Staff can turn a reception robot's forearm about the upper arm's axis and clamp it; this piece closes the upper arm at that joint. Everything is measured from the axis. A hollow M16 spindle comes up through it, with a 26 mm friction washer, 2 mm thick, below and a 24 mm spring washer and nut above. A 5 mm pin stands 6 mm up from the spindle's flange at a radius of 16 mm and must be stopped after 80° of travel, placed evenly about the front. The arm's box tube, 25 by 10 by 2 mm, is welded on top, its middle 26 mm behind the axis; tube and foot are then plated together. If the clamp slips, a visitor's push brings 18 N m onto the pin. The arm's cover leaves a 67 mm bore. Left and right arms need 100 a year in all.

A flat 5 mm plate of S355 gives the clamp a stiff face and is quickly laser cut. It is 46 mm wide and bounded by a 33 mm radius, which clears the cover. It reaches to the rear under the tube and only 24 mm to the front.

The spindle's hole is 16.5 mm. Ahead of it a curved slot, 5.6 mm wide, lets the pin travel its 80° and stops it at each end. The slot is symmetrical about the front, so one foot serves both arms: the pin's place at one end or the other decides which way the forearm turns. About 5 mm of steel stays between hole and slot, and as much ahead of the slot.

At 18 N m the pin presses with 18 / 0.016 = 1.1 kN, or about 56 MPa on the 5 by 4 mm where it overlaps the slot. A 5 mm hole under the tube lets the plating bath drain.

The part in CadQuery (millimetres):

```python
"""Spar foot."""

import math
import cadquery as cq

TWIST_RANGE = 80

TONGUE = (7, 14)
FRICTION_T = 2
PIN_D = 5
PIN_PLAY = 0.3
SPAR_TUBE = (25, 10, 4)
SPAR_W = 46
SPAR_PLATE_T = 5
FOOT_Z = -175
SPAR_HEAD_Y = TONGUE[1] + FRICTION_T
SPAR_Y = SPAR_HEAD_Y + SPAR_PLATE_T
SPAR_MIDDLE = SPAR_Y + SPAR_TUBE[1] / 2
FOOT_R, FOOT_TOE, FOOT_DRAIN = 33, 24, 5
TWIST_PIN_R = 16
SPINDLE_HOLE = 16.5


def polar(radius, angle):
    return radius * math.cos(math.radians(angle)), radius * math.sin(math.radians(angle))


def stop_slot(plane, radius, start, sweep, pin):
    """A curved slot whose ends stop a pin at the angles start and start + sweep."""
    play = math.degrees(PIN_PLAY / radius)
    first, middle, last = start + play, start + sweep / 2, start + sweep - play
    inner, outer = radius - pin / 2 - PIN_PLAY, radius + pin / 2 + PIN_PLAY
    return (
        plane.moveTo(*polar(outer, first))
        .threePointArc(polar(outer, middle), polar(outer, last))
        .tangentArcPoint(polar(inner, last), relative=False)
        .threePointArc(polar(inner, middle), polar(inner, first))
        .tangentArcPoint(polar(outer, first), relative=False)
        .close()
    )


def make_spar_foot():
    """Its slot ends the twist, so that no setting turns the forearm toward the body. The plating bath drains from the tube through it.
    The origin lies on the twist axis at the shoulder, 175 above the foot's underside; the front is toward -y."""
    underside = cq.Workplane("XY", origin=(0, 0, FOOT_Z))
    foot = (
        underside.moveTo(0, (FOOT_R + 1 - FOOT_TOE) / 2)
        .rect(SPAR_W, FOOT_R + 1 + FOOT_TOE)
        .extrude(SPAR_PLATE_T)
        .edges("|Z").edges("<Y").fillet(15)
        .intersect(underside.circle(FOOT_R).extrude(SPAR_PLATE_T))
    )
    slot = stop_slot(underside, TWIST_PIN_R, 270 - TWIST_RANGE / 2, TWIST_RANGE, PIN_D)
    foot = foot.cut(slot.extrude(SPAR_PLATE_T))
    foot = foot.cut(underside.circle(SPINDLE_HOLE / 2).extrude(SPAR_PLATE_T))
    foot = foot.cut(underside.moveTo(0, SPAR_MIDDLE).circle(FOOT_DRAIN / 2).extrude(SPAR_PLATE_T))
    return foot


result = make_spar_foot()
```
